Where a round lead, 7 mm across, leaves a small metal cap, water and oil must stay out. Each motor has two such exits, so we need 10,000 seals a year.

The cap's exit is an arch that is open at the bottom. Its top is a half circle of 4.3 mm radius, centred 4.3 mm above a flat rubber gasket; below the centre its sides flare outward by 3° down to the gasket. The passage is about 3 mm long. Near its inner end, a groove 0.8 mm deep and 1.4 mm wide runs down both straight sides. The lead's axis goes through the arch's centre.

The cap is lowered over the lead and screwed down on the gasket. A separate crimp takes any pull, so this piece carries none. It is put on the lead before the plug and may be bonded to it.

The seal has to be round inside and arched outside, with a flat foot for the gasket. I mould it in nitrile, which stands oil, as a closed ring that slides on the lead, so there is no slit to leak.

The bore is 7 mm, to be bonded to the jacket. Outside, the arch is 0.25 mm larger all round than the cap's: 4.55 against 4.3 mm. The rubber beside the lead is 1.05 mm thick and is pressed to 0.8 mm, about a quarter, when the cap comes down. The sides flare by the same 3° as the passage, so the cap wedges onto them and doesn't scrape the rubber away.

A rib on each side, 1.4 mm wide, fills the cap's groove and keeps the ring from creeping out along the lead. It also gives the mould its parting line.

The ring is 3.5 mm long, so it stands a little out of the cap. Under the lead, 0.8 mm of rubber rests on the gasket and closes the open side.

CAD program (CadQuery, mm):

```python
"""Cable ring."""

from math import radians, tan
import cadquery as cq

RING_R, RING_L, RING_RIB, RING_RIB_W, RING_SQUEEZE = 4.3, 3.5, 0.8, 1.4, 0.25
JACKET_D = 7


def slope(length, angle):
    return length * tan(radians(angle))


def ring_outline(grow=0, rib=0):
    """The arch of a cable ring, across the cable; rib widens its upright flanks."""
    r, foot = RING_R + grow, slope(RING_R, 3)
    outline = (
        cq.Workplane("XZ")
        .moveTo(r + rib, RING_R)
        .lineTo(r + rib + foot, 0)
        .lineTo(-r - rib - foot, 0)
        .lineTo(-r - rib, RING_R)
    )
    if not rib:
        outline = outline.threePointArc((0, RING_R + r), (r, RING_R))
    return outline.close()


jacket = cq.Workplane("XZ").center(0, RING_R).circle(JACKET_D / 2).extrude(-RING_L)

result = (
    ring_outline(grow=RING_SQUEEZE)
    .extrude(-RING_L)
    .union(ring_outline(rib=RING_RIB).extrude(-RING_RIB_W))
    .cut(jacket)
)
```
